The dust bin of a robot vacuum holds 250 ml, lifts out by hand and is made 100,000 times a year. From the centre of the inlet duct, at the floor of its well, the well spans x ±48.7 and y -12.3 to 69, opening upward by 1 degree a side, with a round finger hollow at each side, 42 mm across at the top, about x ±49, y 39 and from 28.5 mm up, and a lid holds bin and cover down at 49 mm; the duct's mouth is 61.8 x 10.8 mm, and a foam ring of 30 mm bore on the fan presses against the rear at a height of 22.5 mm. A filter, 74 x 41.4 x 15 mm with ears 2.5 mm wide at its sides, must stand before that outlet on a seal squeezed to 2 mm and not go in back to front, and the cover's two 8 mm hooks, at x ±49.7, y 39, catch 8.9 mm below the rim. Ribs on the cover push the filter's top onto its seal, and a silicone flap, clamped on the front wall of the bin's inlet pipe, closes the pipe when the air stops.

The owner should see when it's full, so I mould it in clear ABS, 1.6 mm thick. It is 98 x 82 mm at the rim and 47.5 mm high, with sides that lean 1 degree like the well's. That leaves 0.5 mm at each side, and the fan's foam pushes it against the front.

Inside there are about 334 ml; filter with seal takes 52 and the inlet pipe 22, which leaves 260, enough for the 250 ml, when it is filled up to the cover.

The pipe rises 24.5 mm from the floor, so dirt settles round it and can't fall back out until the bin is nearly half full; from there on the flap holds it back. Its bore starts at 62.4 x 11.4 mm, 0.3 mm wider than the duct at each side, so hair finds no ledge while the bin sits in the middle. The foam keeps it there: the well's corners follow the bin's, 0.5 mm further out, so to stand 0.3 mm aside the bin would have to come back from the front by 0.5 - √(0.5² - 0.3²) = 0.1 mm, against the foam.

Two ramped ribs push the filter's foot onto its seal. Two more, beside it, meet its ears if it is put in the wrong way round. The outlet is a 28 mm hole, inside the foam's 30 mm bore, and takes the mould's one slide. Lugs 0.7 mm proud give the cover's hooks their edge; they stand in the finger hollows, since elsewhere the well leaves only 0.5 mm.

The part in build123d (millimetres):

```python
"""Bin. It lies upside down: its floor is at z = 54.5, its rim at z = 7, and the inlet duct's centre at x = 0, y = -29."""

import math
from build123d import *

DRAFT = 1.0
DEEP_DRAFT = 0.6
THIN = 1.6
BLEND = 0.8
LEAD_IN = 0.3
HOOK_W = 8
HOOK_L = 9
CATCH_L = HOOK_L - 0.1  # to the edge that it catches on
MOUTH_X, MOUTH_Y = 31, (-34.5, -23.5)
FOAM_T, SQUEEZE = 3, 1  # soft polyurethane foam, about 5 kPa when squeezed by a third
BIN_X, BIN_Y, BIN_CORNER, BIN_RIM, BIN_FLOOR = 49, (-42, 40), 9, 7, 54.5
PIPE_TOP = 30
BIN_OUTLET_D = 28
GRIP_Y = 10
LUG_H = 0.7
FILTER_W = 74
FILTER_T = 15
FILTER_WALL = 1.4


def tan(angle):
    return math.tan(math.radians(angle))


FAN_Z = 32


def slab(x0, x1, y0, y1, corner=0.0):
    """A rectangle between its edges."""
    with BuildSketch() as sketch:
        with Locations(((x0 + x1) / 2, (y0 + y1) / 2)):
            RectangleRounded(abs(x1 - x0), abs(y1 - y0), corner) if corner else Rectangle(abs(x1 - x0), abs(y1 - y0))
    return sketch.sketch


def patch(at, length, width, corner=0.0):
    """A rectangle about its middle."""
    return slab(at[0] - length / 2, at[0] + length / 2, at[1] - width / 2, at[1] + width / 2, corner)


def figure(points):
    """A polygon; a third number rounds that corner."""
    with BuildSketch() as sketch:
        Polygon(*[p[:2] for p in points], align=None)
        for x, y, radius in (p for p in points if len(p) > 2):
            fillet(sketch.vertices().sort_by_distance((x, y, 0))[0], radius)
    return sketch.sketch


def pull(outline, z0, z1, draft=0.0, mode=Mode.ADD, plane=Plane.XY, places=((0, 0),), angles=(0,), blend=0.0):
    """Extrudes an outline from z0 to z1, at each place and angle; it narrows toward z1 by its draft, and blend rounds the edges there."""
    solid = extrude(outline, abs(z1 - z0), dir=(0, 0, 1), mode=Mode.PRIVATE).solid()
    if draft:
        solid = solid.draft(solid.faces().sort_by(Axis.Z)[1:-1], Plane.XY, draft)
    if blend:
        solid = solid.fillet(blend, solid.edges().group_by(Axis.Z)[-1])
    solid = solid if z1 > z0 else solid.mirror(Plane.XY)
    add([plane.location * Pos(*at, z0) * Rot(0, 0, angle) * solid for at in places for angle in angles], mode=mode)


def turn(profile, places=((0, 0),), mode=Mode.ADD, plane=Plane.XY):
    """Revolves a profile of (radius, height) about each place."""
    solid = revolve(Plane.XZ * figure(profile), Axis.Z, mode=Mode.PRIVATE)
    add([plane.location * Pos(*at) * solid for at in places], mode=mode)


def holes(places, d, z0, z1, draft=0.0, lead=LEAD_IN, plane=Plane.XY, mode=Mode.SUBTRACT, blend=0.0):
    """Holes from their mouth at z0, which has a lead-in, to z1; blend rounds the corner of their floor."""
    mouth = [(d / 2 + lead, z0), (d / 2, z0 + math.copysign(lead, z1 - z0))] if lead else [(d / 2, z0)]
    corner = (d / 2 - abs(z1 - z0) * tan(draft), z1)
    turn([(0, z0), *mouth, (*corner, blend) if blend else corner, (0, z1)], places, mode, plane)


def roots(part, z):
    """The edges in which what stands on the flat face at that height meets it."""
    floors = part.faces().filter_by(Plane.XY).filter_by_position(Axis.Z, z - 0.001, z + 0.001)
    return [edge for floor in floors for wire in floor.inner_wires() for edge in wire.edges()]


def both(places, origin=(0, 0)):
    """Places of the right side, measured from origin, and their mirror images."""
    return [(side * (origin[0] + x), origin[1] + y) for x, y in places for side in (-1, 1)]


REARWARD = Plane(origin=(0, 0, 0), x_dir=(1, 0, 0), z_dir=(0, 1, 0))  # its places are (x, -z), its height is y


def mouth_outline(grow=0.0):
    return slab(-MOUTH_X - grow, MOUTH_X + grow, MOUTH_Y[0] - grow, MOUTH_Y[1] + grow, 0.6 + grow)


def bin_outline(grow=0.0):
    return slab(-BIN_X - grow, BIN_X + grow, BIN_Y[0] - grow, BIN_Y[1] + grow, BIN_CORNER + grow)


FILTER_FOOT = BIN_Y[1] - THIN - (BIN_FLOOR - THIN - BIN_RIM) * tan(DRAFT)  # y of the rear wall's inside, at the floor
FILTER_STANDOFF = FOAM_T - SQUEEZE
FILTER_FRONT, FILTER_RIBS_X = FILTER_FOOT - FILTER_STANDOFF - FILTER_T, (-25, 25)


def filter_ribs(back, z0, z1):
    """Ribs whose ramps push the filter onto its seal."""
    for x in FILTER_RIBS_X:
        pull(slab(x - 0.75, x + 0.75, back - 6, back), z0, z1, DRAFT)
        pull(figure([(back, z1 - math.copysign(3, z1 - z0)), (back, z1), (back - 2, z1)]), x - 1, x + 1, 0, Mode.SUBTRACT, Plane.YZ)


with BuildPart() as dust_bin:
    pull(bin_outline(), BIN_RIM, BIN_FLOOR, DRAFT)
    chamfer(dust_bin.edges().group_by(Axis.Z)[-1], 1.4)
    pull(patch((0, 0), 2 * LUG_H, HOOK_W + 2), BIN_RIM, BIN_RIM + CATCH_L, DEEP_DRAFT, places=both([(BIN_X, GRIP_Y)]))  # lugs for the cover's hooks
    pull(bin_outline(-THIN), BIN_RIM, BIN_FLOOR - THIN, DRAFT, Mode.SUBTRACT, blend=BLEND)
    # Standpipe over the inlet, ribs that hold the filter, outlet to the fan
    pull(mouth_outline(THIN + 0.2), BIN_FLOOR - 1, PIPE_TOP, DRAFT)
    fillet(roots(dust_bin, BIN_FLOOR - THIN), BLEND)
    pull(mouth_outline(0.2), BIN_FLOOR, PIPE_TOP - 1, DRAFT, Mode.SUBTRACT)
    filter_ribs(FILTER_FRONT - 0.05, BIN_FLOOR - 1, BIN_FLOOR - 8)
    pull(slab(-0.75, 0.75, FILTER_FRONT, FILTER_FOOT - FILTER_STANDOFF - FILTER_WALL - 1), BIN_FLOOR - 1, BIN_FLOOR - 9, DRAFT, places=both([(FILTER_W / 2 + 1, 0)]))
    holes([(0, -FAN_Z)], BIN_OUTLET_D, BIN_Y[1], BIN_Y[1] - 4, lead=0, plane=REARWARD)

result = dust_bin.part
```
